- Seals a cable cap on the flat side of a motor and the cable where it leaves; the cable's pull is taken elsewhere.
- Datum: the cover's front rim on that side; x to the rear, z outward.
- Under the part: ahead of x = 0 a flat face at z = 0, whose last 0.8 mm is the edge of the cover's rubber gasket; behind it the cover's side, falling away by 1.3° as far as its rounded rear edge, which begins at x = 14.7.
- The leads come out through a notch in the cover's side, open at the rim, 15 to 16.3 mm wide and ending at x = 12.7.
- Over it: the cap's rim at z = 0.8. Hood 30 mm wide, x = -3.3 to 15.7, hollow from x = -1.5 to 13.5 and 26 mm wide. Nose 13.8 mm wide, from x = -12.5.
- Two lugs of the cover stand inside the hood, out to 12.2 mm each side.
- Nose pocket: x = -12.5 to -9.6, open at the front, 10.8 mm wide, top at z = 9.9, sides and back drafted 2°.
- Cable: 7 mm, along x, centre at z = 5.5. The part is threaded on before the plugs.
- Dust and oil mist. Quantity: 3,000 a year.

Two leaks meet here, under the cap and round the cable. One moulding closes both, so there is no joint between them. The frame's sides do cross the edge of the cover's gasket. That edge lies 0.1 mm in, but the 1.6 mm of the gasket's width that lies under the cover's rim is squeezed from 1 to 0.8 mm and swells by about 0.2 mm a side, so rubber meets rubber. NBR stands the oil mist.

**Frame.** It is 1 mm thick and pressed to 0.8 mm. Behind the rim its underside follows the cover's 1.3° slope, so it thickens to about 1.3 mm and the squeeze stays even. Its window is 25 mm wide, which lets the lugs and leads through and leaves 2.5 mm of rubber at each side.

**Bush.** It stands on the frame's nose and fills the cap's pocket. It is 0.3 mm oversize at the sides and top, and its 6.4 mm bore grips the 7 mm cable. Rubber changes shape but not volume, and about 180 mm³ of bush goes into a pocket with about 150 mm³ of room round the cable. The bush is 2.6 mm long, which leaves 0.3 mm behind it at the pocket's foot and nothing at the top. That takes only part of the rubber; the rest swells out of the open front by about half a millimetre. Its sides lean by the pocket's 2°, so the cap slides over it.

CAD program (FreeCAD, mm):

```python
"""Cable outlet. The cap's seal: a flat frame whose underside follows the cover's draft, and a bush round the cable."""

import math
import FreeCAD as App
import Part
from FreeCAD import Vector

GASKET = 1
COVER_DRAFT = 1.3
NOTCH_DEPTH = 12.7
CAP_LUG_HALF = 12.2
HOOD_HALF = 15
HOOD_FROM = -3.3
HOOD_TO = 15.7
HOOD_R = 2.5
WAIST_IN = 0.8
CHAMBER_FROM = -1.5
NOSE_HALF = 6.9
NOSE_FROM = -12.5
NOSE_OUT = 11.4
NOSE_WALL = 1.5
BUSH_TO = -9.6
BUSH_SQUEEZE, CABLE_GRIP = 0.3, 0.6  # the bush is so much over its pocket a side, and under its cable
POCKET_DRAFT = 2
CABLE = 7
CABLE_OFFSET = 5.5


def slope(height, degrees):
    return height * math.tan(math.radians(degrees))


def both_sides(points):
    return points + [(x, -y) for x, y in reversed(points)]


def prism(points, along):
    return Part.Face(Part.makePolygon(points + points[:1])).extrude(along)


def block(start, end, half, radius=0):
    box = Part.makeBox(end - start, 2 * half, GASKET + lean, Vector(start, -half, -lean))
    if not radius:
        return box
    upright = [e for e in box.Edges if e.BoundBox.XLength < 0.001 and e.BoundBox.YLength < 0.001]
    return box.makeFillet(radius, upright)


POCKET_HALF, POCKET_OUT = NOSE_HALF - NOSE_WALL, NOSE_OUT - NOSE_WALL


def outlet_bore(start=NOSE_FROM):
    return Part.makeCylinder((CABLE - CABLE_GRIP) / 2, BUSH_TO - start, Vector(start, 0, CABLE_OFFSET), Vector(1, 0, 0))


lean = slope(HOOD_TO, COVER_DRAFT)
outlet = block(HOOD_FROM, HOOD_TO - WAIST_IN, HOOD_HALF, HOOD_R)
outlet = outlet.fuse(block(NOSE_FROM, 0, NOSE_HALF))
outlet = outlet.cut(block(CHAMBER_FROM, NOTCH_DEPTH, CAP_LUG_HALF + 0.3, 1))

underside = [(NOSE_FROM, 0), (NOSE_FROM, -1), (HOOD_TO, -1), (HOOD_TO, -lean), (0, 0)]
outlet = outlet.cut(prism([Vector(x, -HOOD_HALF - 1, z) for x, z in underside], Vector(0, 2 * (HOOD_HALF + 1), 0)))

half, top = POCKET_HALF + BUSH_SQUEEZE, POCKET_OUT + BUSH_SQUEEZE
section = both_sides([(GASKET, half), (top, half - slope(top, POCKET_DRAFT))])
bush = prism([Vector(NOSE_FROM, y, z) for z, y in section], Vector(BUSH_TO - BUSH_SQUEEZE - NOSE_FROM, 0, 0))
bush = bush.makeFillet(0.8, [e for e in bush.Edges if e.BoundBox.XLength > 1 and e.CenterOfMass.z > top - 0.01])
outlet = outlet.fuse(bush).cut(outlet_bore()).removeSplitter()

result = outlet
Part.show(result)
```
